The head of a drone's retracting leg turns on a 6 mm pin between cheeks 33.2 mm apart, in two flanged plastic bushes, each 8 mm outside with a 1 mm flange. It holds a 25 mm tube whose upper end lies 13 mm below the pin, and the tube mustn't turn, because a long skid at its foot has to stay in line. A drive link pivots beside its rear face on a shoulder screw, 5 mm with M4 thread, 17.2 mm inboard and 24.6 mm below the pin, measured along the leg. Landing gives 21 N m about the pin and 808 N in the link. Ten a year, for left and right alike.

Bushes, tube and link all need true bores in one piece that takes 21 N m, so I mill it from 6061. It is 31 mm wide; with two flanges that makes 33 mm between the cheeks.

The tube enters a 25.05 mm bore for 42 mm. A sawn slit and an M3 screw in an ear clamp it, and a 3 mm cross pin 20 mm below the hinge keeps the skid in line. The clamp takes up the play that a pin alone would leave. Round the lower part the wall is about 2.5 mm.

The link's screw is the delicate spot. Its shoulder sinks 5.9 mm into a 5 mm counterbore, so the 808 N bends the full shoulder and not the thread's neck. This seat is cut in both faces, and one part serves both legs. The top is a fork with two 6.5 mm lugs, rounded to 8.5 mm about the pin.

The part in CadQuery (millimetres):

```python
"""Leg socket."""

import math
import cadquery as cq

SOCKET_D = 30
TUBE_D = 25
SPLAY = 25
BUSH_D = 8
LEG_SOCKET_W, LEG_SOCKET_L, LEG_SOCKET_R, LEG_SEAT, LEG_SOCKET_ROUND = 31, 55, 8.5, 13, 33
EAR_X, EAR_W, LEG_CLAMP, LEG_SLIT, SLIT_SAW, SLIT_SAW_AT = -23, 12, (-19, -47), 1.5, 40, (-30, -38)
LEG_FORK = (18, -10.5)
LEG_PEG_D = 3
LEG_PEG_Z = -20
HORN_R = 30
HORN_ANGLE = 10
SHOULDER_D = 5
SHOULDER_SUNK = 5.9
CLEAR = {2.5: 2.9, 3: 3.4, 4: 4.5}


def polar(r, degrees, start=(0, 0)):
    return start[0] + r * math.cos(math.radians(degrees)), start[1] + r * math.sin(math.radians(degrees))


def turned(point, degrees):
    return polar(point[1], degrees + 90, polar(point[0], degrees))


HORN = polar(HORN_R, -90 - HORN_ANGLE)
HORN_HOLE = turned(HORN, -SPLAY)

half = LEG_SOCKET_W / 2


def leg_sleeve(height):
    return (
        cq.Workplane("XY", origin=(0, 0, -LEG_SOCKET_L))
        .circle(SOCKET_D / 2)
        .extrude(height)
        .union(
            cq.Workplane("XY", origin=(EAR_X / 2, 0, -LEG_SOCKET_L))
            .rect(-EAR_X, EAR_W)
            .extrude(height)
        )
        .edges("|Z")
        .filter(lambda e: EAR_X + 1 < e.Center().x < -1)
        .fillet(4.5)
    )


def leg_socket_side():
    return (
        cq.Workplane("XZ")
        .moveTo(-LEG_SOCKET_R, 0)
        .lineTo(-LEG_SOCKET_R, -3)
        .lineTo(EAR_X, -19)
        .lineTo(EAR_X, -LEG_SOCKET_L)
        .lineTo(half, -LEG_SOCKET_L)
        .lineTo(half, -10)
        .lineTo(LEG_SOCKET_R, -3)
        .lineTo(LEG_SOCKET_R, 0)
        .threePointArc((0, LEG_SOCKET_R), (-LEG_SOCKET_R, 0))
        .close()
        .extrude(half, both=True)
        .edges("|Y")
        .filter(lambda e: -20 < e.Center().z < -1)
        .fillet(6.5)
    )


round_l = LEG_SOCKET_L - LEG_SOCKET_ROUND
around_sleeve = (
    cq.Workplane("XY", origin=(0, 0, -LEG_SOCKET_L))
    .rect(3 * SOCKET_D, 3 * SOCKET_D)
    .extrude(round_l)
    .cut(leg_sleeve(round_l))
)
tube = cq.Workplane("XY", origin=(0, 0, -LEG_SEAT)).circle(TUBE_D / 2 + 0.025).extrude(-LEG_SOCKET_L)
slit = (
    cq.Workplane("XZ", origin=(SLIT_SAW_AT[0], 0, SLIT_SAW_AT[1] - SLIT_SAW / 2))
    .slot2D(2 * SLIT_SAW, SLIT_SAW, 90)
    .extrude(LEG_SLIT / 2, both=True)
)
fork = (
    cq.Workplane("XY", origin=(0, 0, LEG_FORK[1]))
    .rect(2 * LEG_SOCKET_W, LEG_FORK[0])
    .extrude(LEG_SOCKET_L)
)
socket = leg_socket_side().cut(around_sleeve).cut(tube).cut(slit).cut(fork)

socket = socket.cut(cq.Workplane("XZ").circle(BUSH_D / 2).extrude(LEG_SOCKET_W, both=True))
# a pin keeps the skid in line; the clamp takes up the play
socket = socket.cut(
    cq.Workplane("XZ", origin=(0, 0, LEG_PEG_Z)).circle(LEG_PEG_D / 2).extrude(LEG_SOCKET_W, both=True)
)

clamp = cq.Workplane("XZ", origin=(LEG_CLAMP[0], 0, LEG_CLAMP[1]))
socket = (
    socket.cut(clamp.circle(1.5).extrude(half))
    .cut(clamp.circle(CLEAR[3] / 2).extrude(-half))
    .cut(clamp.workplane(offset=-EAR_W / 2).circle(3).extrude(-half))
)

# the link screw's shoulder is held here, clear of its neck
socket = socket.cut(
    cq.Workplane("XZ", origin=(HORN_HOLE[0], 0, HORN_HOLE[1])).circle(4 / 2).extrude(half, both=True)
)
for s in (-1, 1):
    socket = socket.cut(
        cq.Workplane("XZ", origin=(HORN_HOLE[0], s * (half - SHOULDER_SUNK), HORN_HOLE[1]))
        .circle(SHOULDER_D / 2)
        .extrude(-s * half)
    )

result = socket
```
